Background: each leg of a small parallel manipulator turns on an upright servo actuator. This plate carries that actuator on four posts. One machine a year uses three.

Requirements, from the actuator's axis and its mounting face:
- The actuator hangs below: 78 mm flange, 56 mm pilot 4 mm high, six M4 threads on a 69 mm circle. Its 52 mm output rises through the plate.
- A plate on that output swings with its underside 9 mm above the mounting face.
- Four posts stand at (±45, ±41), with 9.5 mm spigots that bear on their ends and have M5 threads.
- A stop pin at (47, 0) has an 8 mm spigot and a 14 mm collar on top. It is screwed from below with a 12 mm washer, and takes 1.1 kN sideways.
- A 4 mm gauge pin enters at (48, 26).

The swinging plate sets the thickness. At 6 mm this plate leaves a 3 mm gap below it, in which a 4 mm high M4 cap head would catch. So all ten screws from above are countersunk.

It is milled from aluminium, 110 x 102 mm. The 56 mm bore goes right through: it centres the actuator's pilot and lets the output pass. On the underside, four 9.5 mm seats 1.5 mm deep locate the posts, whose ends bear on the seat floors. The M5 countersinks above them are about 3 mm deep, which leaves 1.5 mm of plain hole between.

The stop pin's 8 mm hole lies just outside the actuator's flange, so its 12 mm washer clears the flange by 2 mm. At 1.1 kN the hole sees about 1,100 / (8 × 5.5) = 25 MPa. The 4 mm gauge hole is reamed through.

The part in CadQuery (millimetres):

```python
"""Stand plate."""

import cadquery as cq

CLEAR = {2.5: 2.9, 3: 3.4, 4: 4.5, 5: 5.5}
CONE = {4: 9.2, 5: 11.4}  # countersinks for ISO 10642 heads
LEAD_IN = 0.3
ZERO_D = 4  # H7 holes that line up at home, for the gauge pin by which each encoder is zeroed
POST_PITCH = (90, 82)
POST_SPIGOT, POST_SEAT = 9.5, 1.5  # each end face bears on the floor of a seat
STAND_SIZE, STAND_T, PLATE_CORNER = (110, 102), 6, 2
STOP_R = 47
STOP_D = 8
SWIVEL_ZERO = (48, 26)
ACT_PILOT, ACT_PCD, ACT_SCREWS = 56, 69, 6

STOP_AT = (STOP_R, 0)

plate = (
    cq.Workplane("XY")
    .box(*STAND_SIZE, STAND_T, centered=(True, True, False))
    .edges("|Z")
    .fillet(PLATE_CORNER)
    .faces("<Z")
    .workplane(origin=(0, 0, 0))
    .hole(ACT_PILOT)
    .rarray(*POST_PITCH, 2, 2)
    .hole(POST_SPIGOT, POST_SEAT)
    .faces("<Z")
    .edges("%CIRCLE")
    .filter(lambda e: e.radius() > 2 * PLATE_CORNER)
    .chamfer(LEAD_IN)
)

plate = (
    plate.faces(">Z")
    .workplane(origin=(0, 0, STAND_T))
    .rarray(*POST_PITCH, 2, 2)
    .cskHole(CLEAR[5], CONE[5], 90)
    .pushPoints([STOP_AT])
    .cskHole(STOP_D, STOP_D + 2 * LEAD_IN, 90)
    .pushPoints([SWIVEL_ZERO])
    .cskHole(ZERO_D, ZERO_D + 2 * LEAD_IN, 90)
    .polarArray(ACT_PCD / 2, 0, 360, ACT_SCREWS)
    .cskHole(CLEAR[4], CONE[4], 90)
)

result = plate
```
